A chiller's control panel has open windows for displays, lamps and two keys, and this clear part seals them against splashed coolant. The steel face behind it measures 344 x 110 mm, with its side edges rounded to a 2.4 mm radius; a 7 mm knob bush comes through 133 mm right of and 24 mm above the centre of that area. Each key cap is 15 mm square with a 0.4 mm chamfer, stands in a 16.6 mm square window with its top 0.05 mm below the part, and must be pressed 0.25 mm through the part; a printed sheet with openings over displays and keys is laminated on top, and the yearly need is 2,000.

The seal has to be unbroken over every window and still let the keys move, so it is one thin sheet with a single hole.

Clear PET, 0.25 mm thick, is flexible enough for a press in the middle of a key, but may dent at its edge. Between the key's flat top and the window's edge, 0.8 + 0.4 = 1.2 mm of film is free. Pressing the key by 0.25 mm takes the film down 0.05 + 0.25 = 0.3 mm and stretches that to 1.24 mm, about 3 %. Bending counts for more: if the film lies flat on the key right up to the chamfer, its surface strains by 3 x 0.25 x 0.3 / 1.2² = 0.16, or 16 %, and PET yields at about 4 %. A press near the key's edge may therefore leave a dent. The film is not glued to the key, so under a fingertip 10 mm wide in the middle it bends over (16.6 - 10) / 2 = 3.3 mm. That makes 2 % by bending and 0.4 % by stretch, which PET should take without staying dented. Key feel and life still have to be tested, with presses at the keys' edges too.

The outline is 340 x 101.6 mm with 4 mm corners. It ends 2 mm inside the face at the sides, where the rounding just begins, and 4.2 mm inside it above and below. The hole is 9 mm, so the film stays 1 mm clear of the knob's bush all round. A steel-rule die cuts outline and hole in one stroke, and the film is glued to the face.

The part in build123d (millimetres):

```python
"""Window film.

The origin lies on the steel face, 56 mm above its centre; x points right, y up the face and z out of it.
"""

from build123d import *

KNOB = (133, -32)
FILM_SIZE, FILM_V, FILM_T = (340, 101.6), -56, 0.25
CUT = Mode.SUBTRACT


def pad(width, length, z0, z1, r=0, centre=(0, 0), mode=Mode.ADD, plane=Plane.XY):
    with BuildSketch(plane.offset(z0)) as outline:
        with Locations(centre):
            RectangleRounded(width, length, r) if r else Rectangle(width, length)
    extrude(outline.sketch, z1 - z0, mode=mode)


def holes(places, d, reach=4):
    with Locations(*places):
        Cylinder(d / 2, 2 * reach, mode=CUT)


with BuildPart() as film:  # clear, and unbroken over digits, lamps and keys
    pad(*FILM_SIZE, 0, FILM_T, 4, (0, FILM_V))
    holes([KNOB], 9)

result = film.part
```
